A drone of 2.5 kg lands on three of these, and each must take 1.6 J from a level drop and spring back, without pushing harder than 82 N, since the arm above it would then bend for good. Radii run from the hub axis and heights from the arms' centre plane: one end is bolted by an M3 at radius 75 mm under a plate at height −6.5 mm, the other by an M3 at radius 420 mm under the arm's 8 mm wide tip at −4 mm, and the floor is at −140 mm. A battery hangs down to −54 mm near the axis and must stay off the floor; nine legs are needed a year.

The leg is a spring first. To store 1.6 J below 82 N it must give about 40 mm, which still leaves the battery some 45 mm up.

Energy per volume goes with strength squared over stiffness. Spring steel at 1,200 MPa gives 1,200² / 207,000 = 7.0; hard aluminium at 500 MPa gives 3.5. So it is steel strip, 8 x 1 mm, as wide as the arm's tip.

The strip hangs as a bow between its two bolts, with 65° flanks and 140 mm bends. It touches the floor near radius 252 mm, about midway, so both bolts share the load. I estimate 1.7 J at 82 N, to be tested.

Small 6 mm bends turn the ends flat for their 3.4 mm holes. The strip comes with rounded edges, and is cut, drilled, bent, rolled and painted.

The part in build123d (millimetres):

```python
"""Leg hoop."""

import math
from build123d import *

ARM_Z = 140  # the arms' centre plane above the floor
M3_LOOSE = 3.4
ARM_W = 10
HUB_BOLTS = (48, 75)  # tightened to 1 N m from above, clear of the boards
EXT_W = 8
TIP_BOLT = 420  # tightened to 0.6 N m only, since nothing props the hollow tube under its head
PLATE_T = 1.5
PLATE_TOP = ARM_W / 2 + PLATE_T
FOOT_IN = HUB_BOLTS[1] - 6
STRIP_EDGE = 0.4  # hoops and legs are of strip that comes with its edges rolled round
LEG_W, LEG_T, LEG_HEEL, LEG_TOE, LEG_END, LEG_RAKE, LEG_BEND, LEG_FOOT_BEND = 8, 1, 96, 410, 427, 65, 140, 6


def tan(degrees):
    return math.tan(math.radians(degrees))


def arcs(corners, radii):
    """Start, middle and end of the arc that rounds each inner corner of a line of straights."""
    points, found = [Vector(c) for c in corners], []
    for before, corner, after, radius in zip(points, points[1:], points[2:], radii):
        back, on = (before - corner).normalized(), (after - corner).normalized()
        half = math.radians(back.get_angle(on)) / 2
        reach = radius / math.tan(half)
        found.append((corner + back * reach, corner + (back + on).normalized() * (radius / math.sin(half) - radius), corner + on * reach))
    return found


def strip_run(corners, inner_radii, thickness):
    """The straights and arcs of a bent strip's middle line."""
    bends = arcs(corners, [r + thickness / 2 for r in inner_radii])
    ends = [Vector(corners[0]), *[p for arc in bends for p in (arc[0], arc[2])], Vector(corners[-1])]
    return list(zip(ends[::2], ends[1::2])), bends


def round_edged_strip(corners, inner_radii, thickness, width):
    """Flat strip that starts along +X and is bent in the XZ plane."""
    straights, bends = strip_run(corners, inner_radii, thickness)
    with BuildLine() as middle:
        for straight in straights:
            Line(*straight)
        for bend in bends:
            ThreePointArc(*bend)
    radius, height = corners[0]
    with BuildPart() as strip:
        with BuildSketch(Plane.YZ.offset(radius)):
            with Locations((0, height)):
                RectangleRounded(width, thickness, STRIP_EDGE)
        sweep(path=Plane.XZ * middle.wire())
    return strip.part


def leg_line():
    inner, outer, sole = -PLATE_TOP - LEG_T / 2, -EXT_W / 2 - LEG_T / 2, -ARM_Z + LEG_T / 2
    corners = [(FOOT_IN, inner), (LEG_HEEL, inner), (LEG_HEEL + (inner - sole) / tan(LEG_RAKE), sole), (LEG_TOE - (outer - sole) / tan(LEG_RAKE), sole),
               (LEG_TOE, outer), (LEG_END, outer)]
    return corners, [LEG_FOOT_BEND, LEG_BEND, LEG_BEND, LEG_FOOT_BEND]


strip = round_edged_strip(*leg_line(), LEG_T, LEG_W)
with BuildPart() as leg:
    add(strip)
    with Locations((HUB_BOLTS[1], 0, -PLATE_TOP), (TIP_BOLT, 0, -EXT_W / 2)):
        Cylinder(M3_LOOSE / 2, 8, mode=Mode.SUBTRACT)

result = leg.part
```
